A tension spring removes the backlash from a swinging arm, and this post holds its moving end. It stands on a flat steel flange over a 3.4 mm hole, with an M3 thread in the lever directly beneath the 3 mm flange; the spring's open half hook, of 1.4 mm wire with a 7 mm mouth, pulls sideways 14 mm above the flange with 31 to 60 N. The hook must slip on from the side and stay at its height while the arm turns ±11°, in vacuum at 115 K, on 25 arms a year.

The hook needs a groove to lie in, so the post is a small bobbin, turned, drilled and parted off from 303 bar in one chucking. The body is 7 mm across. The neck is 4.8 mm, which enters the 7 mm mouth, and 1.85 mm wide for the 1.4 mm wire. Its middle lies 14 mm up, and a 1 mm rim above stops the hook from climbing off. The post is 15.9 mm long.

A 3.2 mm hole runs right through for one long M3 screw into the lever. The spring tips the post with 60 N × 14 mm = 840 N mm. To keep the 7 mm foot from gaping, the screw must clamp with about 800 N, which a stainless M3 can give.

CAD program (CadQuery, mm):

```python
"""Spring post."""

import cadquery as cq

LEAD_IN = 0.3
SLEEVE_Z = 28
FLANGE_T = 3
FLANGE_TOP = SLEEVE_Z + FLANGE_T
SPRING_Z = 45
BOBBIN_D, BOBBIN_NECK_D, BOBBIN_NECK, BOBBIN_RIM = 7, 4.8, 1.85, 1  # the spring's hook lies in the neck
CLIP_HOLE = 3.2
C, C2 = LEAD_IN, 2 * LEAD_IN
POST_LENGTH = SPRING_Z - FLANGE_TOP + BOBBIN_NECK / 2 + BOBBIN_RIM


def bobbin_outside(length):
    low, high = length - BOBBIN_RIM - BOBBIN_NECK, length - BOBBIN_RIM
    return [(BOBBIN_D, 0), (BOBBIN_D, low), (BOBBIN_NECK_D, low), (BOBBIN_NECK_D, high), (BOBBIN_D, high), (BOBBIN_D, length - C), (BOBBIN_D - C2, length)]


length = POST_LENGTH
profile = bobbin_outside(length) + [(CLIP_HOLE, length), (CLIP_HOLE, 0)]

result = (
    cq.Workplane("XZ")
    .polyline([(d / 2, z) for d, z in profile])
    .close()
    .revolve(360, (0, 0, 0), (0, 1, 0))
)
```
